Last gear and output shaft of a steering servo, in one part of 3.5 g at most. Datum: its axis and lower face, z up, x pointing away from the driving pinion at mid-travel, millimetres.

- Driven 3.3:1 by a hardened 10-tooth pinion, module 0.5, shift +0.4, 10.75 away, teeth from z 1.9 to 6.7. Stall 1.35 N·m.
- Runs in two 6 × 10 × 3 bearings. The lower stands on a fixed post at z 0 to 3 and must lie inside the gear; the upper is at z 8.7 to 11.7. An O-ring runs on the shaft at z 12.4.
- Horn: 25-tooth spline, 5.9 across, z 13.6 to 17.1; M3, 6 deep. Side pull 135 N.
- Turns a sensor coupler, 2 high, from z 3.3: 5.65 along x by 5.1 (5.3 over its crush ribs), corner radius 1.6, centred at x 0.275.
- Fixed lugs, from radius 5.1 outward and z 6.7 upward, must stop it at ±95°. Their faces lie parallel to the radii at ±95° from x, 1.5 beyond them.
- Room: radius 8.8 up to z 6.7, narrowing from there to 7.3 at z 8.7. Above z 6.7 a wheel of radius 7.24 turns 10.75 away.
- Greased. 20,000 a year.

The weight limit rules out steel: about 1,070 mm³ would weigh 8.4 g. In 7075-T6 it is 3.0 g. The teeth carry 164 N over a 4.4 mm face, about 270 MPa at the root. The flanks reach some 1,070 MPa at stall, above first yield, so they will bed in.

It is turned from bar and milled; then the wheel is hobbed and the spline shaped. The lower bearing slides into a 10 mm bore in a 12 mm hub. Above it, an off-centre pocket takes the coupler one way round only.

The neighbouring wheel leaves a radius of 3.51 mm, so the collar has 3.35 mm. The stop tab stands on the wheel, 3 mm wide and 2 mm high, with 2.1 mm radii where it joins the collar.

A 5.2 mm neck below the spline, 0.5 mm long, lets the shaping tool run out, since the spline's root is 5.33 mm. A 20 mm hob would run on by 2.5 mm and cut the journal where the O-ring seals. Bored for M3, the neck sees 55 MPa in torsion.

The part in CadQuery (millimetres):

```python
"""Output gear."""

import math
import cadquery as cq

LEAD_IN = 0.3
BACKLASH = 0.012
PRESSURE_ANGLE = 20
OUTPUT_WHEEL = (0.5, 33, -0.4)  # module, teeth, shift
EDGE = 0.1
BEARING_BORE, BEARING_D, BEARING_W = 6, 10, 3  # MR106ZZ
RELIEF_D = 8.6
RELIEF = 0.2
BEARING_SLIP = 0.008
JOURNAL_D, BEARING_SEAT_D = BEARING_BORE - BEARING_SLIP, BEARING_D + BEARING_SLIP  # g6 and H7
HUB_D, HUB_L, OUTPUT_FACE = 12, 2, 4.4
COLLAR_D, COLLAR_TOP = 6.7, 8.6
OUTPUT_L = 17.1
SPLINE_TEETH, SPLINE_D, SPLINE_PITCH_D = 25, 5.9, 5.7  # Futaba 25T horn spline: V gaps of 90 deg, as wide as the teeth on the pitch circle
SPLINE_ROOT_D = SPLINE_PITCH_D * (math.cos(math.pi / 2 / SPLINE_TEETH) - math.sin(math.pi / 2 / SPLINE_TEETH))
SPLINE_L, SPLINE_CHAMFER, NECK_CHAMFER = 3.5, 0.5, 0.2
RUN_OUT_D, RUN_OUT_L = 5.2, 0.5  # neck behind the spline
HORN_THREAD, HORN_PITCH, HORN_THREAD_L, HORN_HOLE_L, DRILL_POINT = 3, 0.5, 6, 7.5, 118  # M3 horn screw
POCKET_L, POCKET_W, POCKET_R, POCKET_X, POCKET_TOP = 6.3, 5.2, 1.6, 0.45, 5.6  # off centre, so that the coupler goes in one way only
STOP_W, STOP_R, STOP_H, STOP_ROOT_R = 3, 7.2, 2, 2.1  # tab on the wheel


def level(z):
    return cq.Workplane("XY", origin=(0, 0, z))


def tan(degrees):
    return math.tan(math.radians(degrees))


def tip_d(module, count, shift):
    return module * (count + 2 + 2 * shift)


def root_d(module, count, shift):
    return module * (count - 2.5 + 2 * shift)


def revolved(*corners):
    """A half section (radius, height), revolved about Z."""
    return cq.Workplane("XZ").polyline(corners).close().revolve(360, (0, 0, 0), (0, 1, 0))


def teeth(gear, z):
    """Involute teeth with round roots, the first on +X."""
    module, count, shift = gear
    angle = math.radians(PRESSURE_ANGLE)
    base = module * count / 2 * math.cos(angle)
    root, tip = root_d(*gear) / 2, tip_d(*gear) / 2
    start, pitch = max(base, root + 0.45 * module), 2 * math.pi / count
    at_base = (math.pi / 2 + 2 * shift * math.tan(angle) - BACKLASH / module) / count + math.tan(angle) - angle

    def polar(r, turn):
        return (r * math.cos(turn), r * math.sin(turn))

    def flank(r, tooth, side):
        roll = math.acos(min(base / r, 1))
        return polar(r, tooth * pitch + side * (at_base - math.tan(roll) + roll))

    radii = [start + (tip - start) * share for share in (0, 0.15, 0.4, 0.7, 1)]
    outline = level(z).moveTo(*flank(start, 0, -1))
    for k in range(count):
        outline = (
            outline.spline([flank(r, k, -1) for r in radii[1:]], includeCurrent=True)
            .threePointArc(polar(tip, k * pitch), flank(tip, k, 1))
            .spline([flank(r, k, 1) for r in radii[-2::-1]], includeCurrent=True)
            .threePointArc(polar(root, (k + 0.5) * pitch), flank(start, k + 1, -1))
        )
    return outline.close()


def pocket_outline(z, grow=0):
    outline = cq.Sketch().rect(POCKET_L + 2 * grow, POCKET_W + 2 * grow).vertices().fillet(POCKET_R + grow)
    return outline.moved(cq.Location((POCKET_X, 0, z)))


wheel_top, spline_foot = HUB_L + OUTPUT_FACE, OUTPUT_L - SPLINE_L
journal_top = spline_foot - RUN_OUT_L

# Hub, collar, the journal that the shaft ring also seals on, neck and spline
gear = revolved(
    (0, 0), (HUB_D / 2 - LEAD_IN, 0), (HUB_D / 2, LEAD_IN), (HUB_D / 2, wheel_top), (COLLAR_D / 2, wheel_top), (COLLAR_D / 2, COLLAR_TOP),
    (JOURNAL_D / 2, COLLAR_TOP), (JOURNAL_D / 2, journal_top - NECK_CHAMFER), (JOURNAL_D / 2 - NECK_CHAMFER, journal_top),
    (RUN_OUT_D / 2, journal_top), (RUN_OUT_D / 2, spline_foot), (SPLINE_D / 2 - NECK_CHAMFER, spline_foot), (SPLINE_D / 2, spline_foot + NECK_CHAMFER),
    (SPLINE_D / 2, OUTPUT_L - SPLINE_CHAMFER), (SPLINE_D / 2 - SPLINE_CHAMFER, OUTPUT_L), (0, OUTPUT_L))
gap = cq.Wire.makePolygon([(0, 0, 0), (LEAD_IN, -LEAD_IN, 0), (LEAD_IN, LEAD_IN, 0)], close=True)
gaps = (
    level(spline_foot)
    .polarArray(SPLINE_ROOT_D / 2, 0, 360, SPLINE_TEETH)
    .eachpoint(lambda place: gap.moved(place), True)
    .extrude(SPLINE_L)
)
gear = gear.cut(gaps).union(teeth(OUTPUT_WHEEL, HUB_L).extrude(OUTPUT_FACE))

# Stop tab, of a piece with wheel and collar
tab = (
    level(wheel_top)
    .moveTo(STOP_R, 0)
    .rect(2 * STOP_R, STOP_W)
    .extrude(STOP_H)
    .intersect(level(wheel_top).circle(STOP_R).extrude(STOP_H))
    .union(level(wheel_top).circle(COLLAR_D / 2).extrude(STOP_H))
    .edges("|Z")
    .edges("<X")
    .fillet(STOP_ROOT_R)
)
gear = gear.union(tab)

# Seat of the lower bearing, its relief and the coupler's pocket
seat = revolved(
    (0, 0), (BEARING_SEAT_D / 2 + LEAD_IN, 0), (BEARING_SEAT_D / 2, LEAD_IN), (BEARING_SEAT_D / 2, BEARING_W),
    (RELIEF_D / 2, BEARING_W), (RELIEF_D / 2, BEARING_W + RELIEF), (0, BEARING_W + RELIEF))
pocket = cq.Workplane("XY").placeSketch(pocket_outline(0)).extrude(POCKET_TOP)
pocket_chamfer = (
    cq.Workplane("XY")
    .placeSketch(pocket_outline(BEARING_W + RELIEF, NECK_CHAMFER), pocket_outline(BEARING_W + RELIEF + NECK_CHAMFER))
    .loft()
)
gear = gear.cut(seat).cut(pocket).cut(pocket_chamfer)

# Tapped hole for the horn screw
core_r = (HORN_THREAD - HORN_PITCH) / 2
horn_hole = revolved(
    (0, OUTPUT_L - HORN_HOLE_L - core_r / tan(DRILL_POINT / 2)), (core_r, OUTPUT_L - HORN_HOLE_L), (core_r, OUTPUT_L - HORN_THREAD_L),
    (HORN_THREAD / 2, OUTPUT_L - HORN_THREAD_L), (HORN_THREAD / 2, OUTPUT_L - EDGE), (HORN_THREAD / 2 + EDGE, OUTPUT_L), (0, OUTPUT_L))

result = gear.cut(horn_hole)
```
